The technician steers and pushes a field cart by a stainless tube, 22 mm in diameter, that sticks out sideways from a post. This part joins the tube to the post, whose face is 40 mm wide and has two upright slots for M5 screws, 20 mm apart. Allow for a 200 N push, forward or back, 115 mm out from the post. It gets rain and sweat, and must not have sharp edges. 10 a year.

Welding gives the stiffest joint to a stainless tube, so the plate is 304 too, cut by laser from 5 mm sheet, tumbled smooth, and passivated once the tube is on.

It is 40 mm wide, flush with the post, and 70 mm high with 4 mm corners. The push makes 200 N x 115 mm = 23 N m, and it acts across the narrow way. The plate then pivots on its edge, 30 mm from the far pair of screws, which hold about 380 N each: little for M5.

The four 5.5 mm holes follow the slots at 20 mm and are 52 mm apart in height. That leaves 12 mm between a screw's head and the tube, room for the weld and a key.

CAD program (CadQuery, mm):

```python
"""Handle plate."""

import cadquery as cq

SLOT = 10                          # from the middle of the post's face to each of its two slots
CLEAR = {3: 3.4, 4: 4.5, 5: 5.5, 6: 6.6, 8: 8.4, 10: 11, 12: 12.5}
HANDLE_PLATE = (40, 70, 5)
HANDLE_SCREW = 26


def corners(x, y):
    return [(-x, -y), (x, -y), (x, y), (-x, y)]


result = (
    cq.Workplane("XY")
    .box(*HANDLE_PLATE, centered=(True, True, False))
    .edges("|Z")
    .fillet(4)
    .faces(">Z")
    .workplane(origin=(0, 0, HANDLE_PLATE[2]))
    .pushPoints(corners(SLOT, HANDLE_SCREW))
    .hole(CLEAR[5])
)
```
